In a spraying drone's frame, 40 mm high rails and arm forks are bolted between two 4 mm plates, and this part must stop them sliding when the rotors pull. It sits round an M6 bolt drawn to 8 kN, in 9 mm reamed holes through the rail or fork and through both plates, all on one axis. At full thrust the worst one carries 3.7 kN of shear where the rail or fork meets a plate. It has to stay in the rail or fork while the plates are fitted and removed. Each drone has 20, so 8,000 are needed a year.

One part has to be tight in the middle and easy to enter at both ends. The middle is 9.03 mm across for a press fit in the 9 mm holes. A peg of 8.97 mm at each end slips into its plate.

With a 6.4 mm bore for the bolt, the peg has 31 mm2, and 3.7 kN makes 119 MPa of shear. That suits 7075-T6. If the bolt's whole 8 kN came onto the sleeve, the same section would see 258 MPa, still well under yield.

Each peg is 3.9 mm long, so the sleeve measures 47.8 mm in a 48 mm stack. The bolt therefore closes the plates before its head can stop on the sleeve. One end of the middle has a 0.5 mm taper to start the press, and the tips have a 0.3 mm lead. At 8,000 a year it is turned and parted from tube, so little is bored away.

CAD program (CadQuery, mm):

```python
"""Shear sleeve. Pressed into a rail or a fork, with a peg in each plate. It is 0.2 shorter than the stack, so bolt and nut close the plates before they stop on it."""

import cadquery as cq

TUBE_H = 40
CRUSH_D = 9.03
CRUSH_BORE = 6.4
PEG_D, PEG_L = 8.97, 3.9  # in rails and forks the sleeves go on into reamed holes of the plates: full thrust shears them with 1.6 and 3.7 kN
LEAD_IN = 0.5


def turned(profile):
    """A solid of revolution about z from its (radius, z) outline."""
    return cq.Workplane("XZ").polyline(profile).close().revolve(360, (0, 0, 0), (0, 1, 0))


r, peg, bore = CRUSH_D / 2, PEG_D / 2, CRUSH_BORE / 2
end = [(bore, -PEG_L), (peg - 0.3, -PEG_L), (peg, 0.3 - PEG_L), (peg, 0)]

result = turned([*end, (r, LEAD_IN), (r, TUBE_H), *((radius, TUBE_H - z) for radius, z in reversed(end))])
```
